A gripper for an underwater arm closes two equal jaws on the 19 mm bar of a T-handle, with 310 N at 96 mm out from the pivots; the bar lies parallel to the pivots and its stem, up to 19 mm thick, points away from the palm. Each jaw turns on a 16 mm pin between cheeks 74.6 mm apart, in two bushes of 18 mm outside diameter with 1 mm flanges, and meets its partner on a plane 42 mm from the pin. A 10 mm thick link drives it through a 6 mm dowel, 29 mm toward that plane and 4.5 mm back from the pin, and a finger is screwed to each flank with M6 at 13 mm inward and 40 out, and at 17 and 66; six jaws a year work in sea water.

The jaw fills the gap between the cheeks, less the bush flanges and 0.6 mm of play, so it is a 72 mm thick block. It is milled from 6061-T6, because its profile and its slots are cut from two directions and it needs a true bore.

The gripping face stops 0.3 mm short of the middle plane. Each groove is 9 mm deep, so with the jaws shut the two leave 18.6 mm for a 19 mm bar. The bar is therefore clamped just before the faces meet. A slot 20 mm wide and 10 deep runs from the groove to the tip and clears the stem.

At the rear, a 10.6 mm slot takes the link, and the dowel is held in the metal on both sides of it. The link pulls with about 30 N m / 0.027 m = 1.1 kN. The flanks have M6 threads 15 mm deep for the fingers.

The dowel is stainless steel and the link bronze, and the plastic bushes keep the jaw from the palm's anode. Without an anode of its own it would pit in sea water wherever its coating is worn, so a zinc button screws into its outer face, 40 mm along that face from the pin and midway between the flanks. The M5 thread, 7 mm deep, and a seat of 16 mm round it are left bare, so that the zinc touches the metal.

The model, in build123d:

```python
"""Jaw."""

import math
from functools import cache
from build123d import *

PLATE_T, PLAY = 10, 0.3
BUSH_D = 18
BUSH_FLANGE_T = 1
YOKE_HALF = 26
SIDE_HALF = YOKE_HALF + PLATE_T + BUSH_FLANGE_T + PLAY  # half the gap between the cheeks
JAW_PIVOT, JAW_LEVER, JAW_L, JAW_GROOVE = (42, 389), (-29, -4.5), 116, 96
JAW_HALF = SIDE_HALF - BUSH_FLANGE_T - PLAY
LINK_T = 10
DOWEL = 6
FINGER_SCREWS = [(-13, 40), (-17, 66)]
HANDLE_D = 19
STEM_SLOT = (20, 10)
BUTTON_SEAT = 7  # thread for a zinc button; it and a seat of 16 mm round it are left bare
PITCH = {3: 0.5, 4: 0.7, 5: 0.8, 6: 1, 8: 1.25, 12: 1.75}
X, Y, Z = Vector(1, 0, 0), Vector(0, 1, 0), Vector(0, 0, 1)
FROM_TOP = (Align.CENTER, Align.CENTER, Align.MAX)


def sin(angle):
    return math.sin(math.radians(angle))


def cos(angle):
    return math.cos(math.radians(angle))


def spot(point, normal=Z, x=None):
    """A place on a face; its z points out of the face."""
    normal = Vector(normal)
    return Plane(point, x_dir=x if x is not None else Y if abs(normal.X) > 0.9 else X if abs(normal.X) < 1e-9 else Z.cross(normal), z_dir=normal).location


def on_top(points, z, normal=Z):
    return [spot((*point, z), normal) for point in points]


def opposite(spots, depth):
    """The far ends of through holes."""
    return [s * Pos(0, 0, -depth) * Rot(180, 0, 0) for s in spots]


def belt(circles):
    """A face whose edge runs anticlockwise round circles (x, y, radius); a negative radius is a hollow."""
    headings = []
    for (x, y, r), (x2, y2, r2) in zip(circles, circles[1:] + circles[:1]):
        headings.append(math.degrees(math.atan2(y2 - y, x2 - x) - math.asin((r2 - r) / math.hypot(x2 - x, y2 - y))))
    rim = lambda c, heading: Vector(c[0] + c[2] * sin(heading), c[1] - c[2] * cos(heading))
    edges = []
    for k, circle in enumerate(circles):
        before, after = headings[k - 1], headings[k]
        turn = (after - before) % 360 if circle[2] > 0 else -((before - after) % 360)
        if circle[2]:
            edges.append(Edge.make_three_point_arc(rim(circle, before), rim(circle, before + turn / 2), rim(circle, after)))
        edges.append(Edge.make_line(rim(circle, after), rim(circles[(k + 1) % len(circles)], after)))
    return Face(Wire(edges))


def drill(diameter, depth, spots):
    with Locations(*spots):
        Cylinder(diameter / 2, depth, align=FROM_TOP, mode=Mode.SUBTRACT)


def tap(size, depth, spots, pitch=None):
    """Blind tapped holes, drilled two pitches deeper than the thread."""
    pitch = pitch or PITCH[size]
    drill(size, depth, spots)
    drill(round(size - pitch, 1), depth + 2 * pitch, spots)


def ream(diameter, depth, spots, lead=0.5):
    """Through holes to H7, with a lead-in at both ends."""
    drill(diameter, depth, spots)
    with Locations(*spots, *opposite(spots, depth)):
        Cone(diameter / 2, diameter / 2 + lead, lead, align=FROM_TOP, mode=Mode.SUBTRACT)


JAW_FACE = 0.3 - JAW_PIVOT[0]
LINK_SLOT, LINK_FLOOR = LINK_T + 2 * PLAY, -17
PIVOT_R, (NECK_X, NECK_Y, NECK_R) = 15, (-13, 72, 10)  # the outer face runs from one of these circles to the other
OUTER_TILT = math.degrees(math.atan2(-NECK_X, NECK_Y) + math.asin((PIVOT_R - NECK_R) / math.hypot(NECK_X, NECK_Y)))
JAW_ANODE = Rot(0, 0, OUTER_TILT) * spot((PIVOT_R, 40, 0), X)


@cache
def make_jaw():
    """Pivots about z at the origin, points along y and grips toward -x. Its groove clamps a T-handle's bar just before the faces meet, and its slot clears the stem."""
    with BuildPart() as part:
        with BuildSketch():
            add(belt([(0, 0, PIVOT_R), (NECK_X, NECK_Y, NECK_R), (JAW_FACE + 9, JAW_L - 4, 4), (JAW_FACE + 2, JAW_L - 2, 2), (JAW_FACE + 3, 24, 3), (*JAW_LEVER, 8)]))
            with Locations((JAW_FACE - 0.5, JAW_GROOVE)):
                Circle(HANDLE_D / 2, mode=Mode.SUBTRACT)
        extrude(amount=JAW_HALF, both=True)
        with BuildSketch(Plane.YZ.offset(LINK_FLOOR)):
            with Locations((14, 0)):
                RectangleRounded(40, LINK_SLOT, 5, align=(Align.MAX, Align.CENTER))
        extrude(amount=-40, mode=Mode.SUBTRACT)
        with BuildSketch(Plane.YZ.offset(JAW_FACE + STEM_SLOT[1])):
            with Locations((JAW_GROOVE - 5, 0)):
                RectangleRounded(40, STEM_SLOT[0], 5, align=(Align.MIN, Align.CENTER))
        extrude(amount=-20, mode=Mode.SUBTRACT)
        ream(BUSH_D, 2 * JAW_HALF, [Pos(0, 0, JAW_HALF)])
        drill(DOWEL, 2 * JAW_HALF, on_top([JAW_LEVER], JAW_HALF))
        tap(6, 15, on_top(FINGER_SCREWS, JAW_HALF) + on_top(FINGER_SCREWS, -JAW_HALF, -Z))
        tap(5, BUTTON_SEAT, [JAW_ANODE])
    return part.part


result = make_jaw()
```
